This case for a power module (200,000 a year, outline 92 x 20.8 mm) presses a 65 x 19 x 0.63 mm ceramic plate, with 0.3 mm copper beneath, on a heat sink; the copper's face must stand 0.25 mm below the feet, and live copper on top starts 2 mm inside the plate's edge. From the feet's underside and the midpoint between the screws, steel bushes with 8 mm shanks and 10 mm collars sit at x = ±40, collars bearing at 3 mm height, and stop each foot after 0.15 mm of bending. Four 0.8 mm thick control tabs stand at x = 30, y = ±2.5 and ±6.9, with tips at 27.3 mm, at least 7 mm free for plugs, 53 N each way and 6 mm of air between the inner two; a lid closes the top at 24.6 mm, and liquid gel is poured in.

The case must be insulator, spring and gel tank at once, so it is injection moulded in PBT-GF30 V0 round the bushes and tabs, with 0.75° draft.

- **Ceramic:** a rebate of 65.4 x 19.4 mm gives 0.2 mm play. Its ledge covers the outer 1 mm of the plate, with 0.8 mm for adhesive. Four seats, 12 x 0.8 mm, reach through to the ceramic and set the 0.25 mm.
- **Feet:** 3 mm thick, between cheeks. A slot 0.8 mm wide parts each from the end wall, so it can bend; 2 mm round ends ease the slot's corners.
- **Tabs:** the recess floor at 19.5 mm leaves 7.8 mm free and is 3 mm thick to hold them. The inner tabs are only 4.2 mm apart, so a rib rises between them to 29.7 mm and makes the air path 6.7 mm. It also runs 3 mm down below the floor.
- **Walls:** the long sides are 1.9 mm from ledge to rim, as inside and outside lean alike. Beside the plug recess they thin to 1.0 mm.

CAD program (build123d, mm):

```python
"""Housing."""

from functools import cache
from math import radians, tan
from build123d import *

LENGTH, WIDTH, DRAFT, CORNER_R = 92, 20.8, 0.75, 0.5
PROUD = 0.25  # the cooling face stands so far below the feet
BOX_L, SEAM_H = 68.8, 24.6
FOOT_T, CHEEK_GAP, CHEEK_R = 3, 15.8, 2
CHEEK_LOW, CHEEK_HIGH, CHEEK_LEAN = 11, 20.3, 0.4
RELIEF_L, RELIEF_W, RELIEF_END_D = 10, 0.8, 2  # a slot frees each foot from the end wall, so that it springs between its cheeks
MARK_D, MARK_DEPTH, MARK_PITCH = 1.8, 0.15, 18  # ejector marks on the cheeks
FIX_PITCH = 80
BAY_X, BAY_W, BAY_FLOOR, BAY_RIM = (25.4, 33.1), 18.2, 19.5, 23.5  # recess for the two twin plugs
BAY_WALL, BAY_FLOOR_T = 1.7, 3
RIB_X, RIB_T, RIB_H, RIB_HEAD_W = 24.6, 1.1, 29.7, 5.8
RIB_DOWN = 3  # the rib runs on under the floor, between the two pairs of tails
LEDGE, BASE_PLAY, SEAL_T = 1, 0.2, 0.8  # rebate of the substrate and its glue line
SEAT_L, SEAT_W, SEAT_PITCH = 12, 0.8, 28  # four hard seats press the substrate on the sink beside the chips
SHANK_D = 8
LID_X = (-34.2, 26.5)
TAB_X, TAB_YS, TAB_H = 30, (-6.9, -2.5, 2.5, 6.9), 27.3
TAB_W, TAB_T, TAB_CHAMFER, TAB_HOLE_D, TAB_HOLE_DOWN = 2.8, 0.8, 0.5, 1.2, 2.1
TAB_BEVEL = 0.15
WING_W, WING_L, WING_DOWN = 4.4, 1.2, 1.6
TAIL_L, TAIL_SHIFT, EYELET_DOWN = 16, 0.8, 14.5  # the tail ends in a solder eyelet near the housing's open underside
BASE_L, BASE_W = 65, 19  # base of TO-240AA
CERAMIC_T, FOIL_T = 0.63, 0.3
SLOPE = tan(radians(DRAFT))
CERAMIC_Z = FOIL_T + CERAMIC_T
REBATE = CERAMIC_Z + SEAL_T - PROUD
REBATE_L, REBATE_W = BASE_L + 2 * BASE_PLAY, BASE_W + 2 * BASE_PLAY
BAY_DEPTH = SEAM_H - BAY_FLOOR
MOUTH_X = BAY_X[0] - BAY_WALL
BUSH_SEATS = [Pos(x, 0, 0) for x in (-FIX_PITCH / 2, FIX_PITCH / 2)]
TAB_SEATS = [Location((TAB_X, y, BAY_FLOOR), (90, 0, 0)) for y in TAB_YS]


def span(x0, x1, width):
    """A rectangle from x0 to x1, centred across."""
    return Pos((x0 + x1) / 2, 0) * Face.make_rect(x1 - x0, width)


def extrude_down(top, depth, mode=Mode.SUBTRACT):
    """Runs the last sketch down from the height top, with draft."""
    add(Location((0, 0, top), (180, 0, 0)) * extrude(amount=depth, taper=DRAFT, mode=Mode.PRIVATE), mode=mode)


@cache
def room():
    """The inside of the housing: the substrate's rebate, and the shaft that runs on under the plug recess."""
    with BuildPart() as inside:
        with BuildSketch():
            Rectangle(REBATE_L, REBATE_W)
        extrude(amount=REBATE, taper=DRAFT)
        with BuildSketch(Plane.XY.offset(REBATE)):
            RectangleRounded(BASE_L - 2 * LEDGE, BASE_W - 2 * LEDGE, CORNER_R)
        extrude(amount=SEAM_H - REBATE, taper=DRAFT)
        with BuildSketch():
            add(span(MOUTH_X, LENGTH / 2, WIDTH))
        extrude_down(SEAM_H, BAY_DEPTH + BAY_FLOOR_T)
        with BuildSketch():
            add(span(RIB_X, LENGTH / 2, RIB_T))
        extrude_down(BAY_FLOOR - BAY_FLOOR_T, RIB_DOWN)
        # The seats reach through the glue line to the ceramic, and so set how far the base stands proud
        with BuildSketch():
            with GridLocations(SEAT_PITCH, BASE_W - 2 * LEDGE + SEAT_W, 2, 2):
                Rectangle(SEAT_L, SEAT_W)
        extrude_down(REBATE, SEAL_T)
    return inside.part


def reliefs():
    """The slots through the feet, along the end walls, with wider round ends."""
    at_wall = (Align.MIN, Align.CENTER)
    with BuildPart() as slots:
        with BuildSketch():
            with Locations((BOX_L / 2, 0)):
                Rectangle(RELIEF_W, RELIEF_L, align=at_wall)
                with GridLocations(0, RELIEF_L, 1, 2):
                    Circle(RELIEF_END_D / 2, align=at_wall)
        extrude(amount=FOOT_T + CORNER_R, taper=DRAFT)
        mirror(about=Plane.YZ)
    return slots.part


def housing_body():
    """The housing without the seats of its inserts."""
    root = Vector(BOX_L / 2 - CHEEK_HIGH * SLOPE, 0, CHEEK_HIGH)
    tip = Vector(LENGTH / 2 - CHEEK_LEAN, 0, CHEEK_LOW)
    end_x = BOX_L / 2 - BAY_FLOOR * SLOPE
    with BuildPart() as housing:
        with BuildSketch():
            RectangleRounded(LENGTH, WIDTH, CORNER_R)
        extrude(amount=SEAM_H, taper=DRAFT)
        # Side view: the box, the sloping cheeks and the lower rim round the plugs
        with BuildSketch(Plane.XZ) as side:
            Polygon((0, 0), (LENGTH / 2, 0), (tip.X, tip.Z), (root.X, root.Z), (BOX_L / 2 - SEAM_H * SLOPE, SEAM_H), (0, SEAM_H), align=None)
            fillet(side.vertices().sort_by_distance((tip.X, tip.Z))[0], CHEEK_R)
            mirror(about=Plane.YZ)
            with Locations((LID_X[1], BAY_RIM)):
                Rectangle(LENGTH, SEAM_H, align=Align.MIN, mode=Mode.SUBTRACT)
        extrude(amount=WIDTH, both=True, mode=Mode.INTERSECT)
        # Feet between the cheeks
        with BuildSketch():
            with GridLocations(2 * root.X + WIDTH, 0, 2, 1):
                RectangleRounded(WIDTH, CHEEK_GAP, CHEEK_R)
        extrude_down(CHEEK_HIGH, CHEEK_HIGH - FOOT_T)
        roots = housing.edges().filter_by_position(Axis.Z, FOOT_T - CORNER_R, FOOT_T + CORNER_R)
        fillet(roots.filter_by_position(Axis.X, -tip.X, tip.X), CORNER_R)
        add(reliefs(), mode=Mode.SUBTRACT)
        slope = Plane((root + tip) / 2, x_dir=tip - root, z_dir=(tip - root).cross(Vector(0, 1, 0)))
        with BuildSketch(slope):
            with GridLocations(0, MARK_PITCH, 1, 2):
                Ellipse(MARK_D / 2 / slope.z_dir.Z, MARK_D / 2)
        marks = extrude(amount=MARK_DEPTH, dir=(0, 0, -1), mode=Mode.SUBTRACT)
        mirror(marks, about=Plane.YZ, mode=Mode.SUBTRACT)
        add(room(), mode=Mode.SUBTRACT)
        # Plug recess with its T-shaped rib
        with BuildSketch():
            add(span(*BAY_X, BAY_W))
        extrude_down(SEAM_H, BAY_DEPTH)
        with BuildSketch(Plane.XY.offset(BAY_FLOOR)):
            add(span(RIB_X, end_x, RIB_T))
            add(span(BAY_X[1] - BAY_DEPTH * SLOPE, end_x, RIB_HEAD_W))
        extrude(amount=RIB_H - BAY_FLOOR, taper=DRAFT)
    return housing.part


@cache
def make_control_tab():
    blade = TAB_H - BAY_FLOOR
    with BuildPart() as tab:
        with BuildSketch() as outline:
            with Locations((0, -WING_DOWN)):
                Rectangle(TAB_W, blade + WING_DOWN, align=(Align.CENTER, Align.MIN))
                Rectangle(WING_W, WING_L)
            with Locations((-TAIL_SHIFT, -TAIL_L)):
                Rectangle(TAB_W, TAIL_L - WING_DOWN, align=(Align.CENTER, Align.MIN))
            rows = outline.vertices().group_by(Axis.Y)
            chamfer(rows[0] + rows[-1], TAB_CHAMFER)
            with Locations((0, blade - TAB_HOLE_DOWN), (-TAIL_SHIFT, -EYELET_DOWN)):
                Circle(TAB_HOLE_D / 2, mode=Mode.SUBTRACT)
        extrude(amount=TAB_T / 2, both=True)
        chamfer(tab.edges().group_by(Axis.Y)[-1].filter_by(Axis.X), TAB_BEVEL)
    return tab.part


with BuildPart() as housing:
    add(housing_body())
    # Moulded round the bushes' knurled shanks and the tabs' wings
    with Locations(*BUSH_SEATS):
        Hole(SHANK_D / 2)
    add([seat * make_control_tab() for seat in TAB_SEATS], mode=Mode.SUBTRACT)

result = housing.part
```
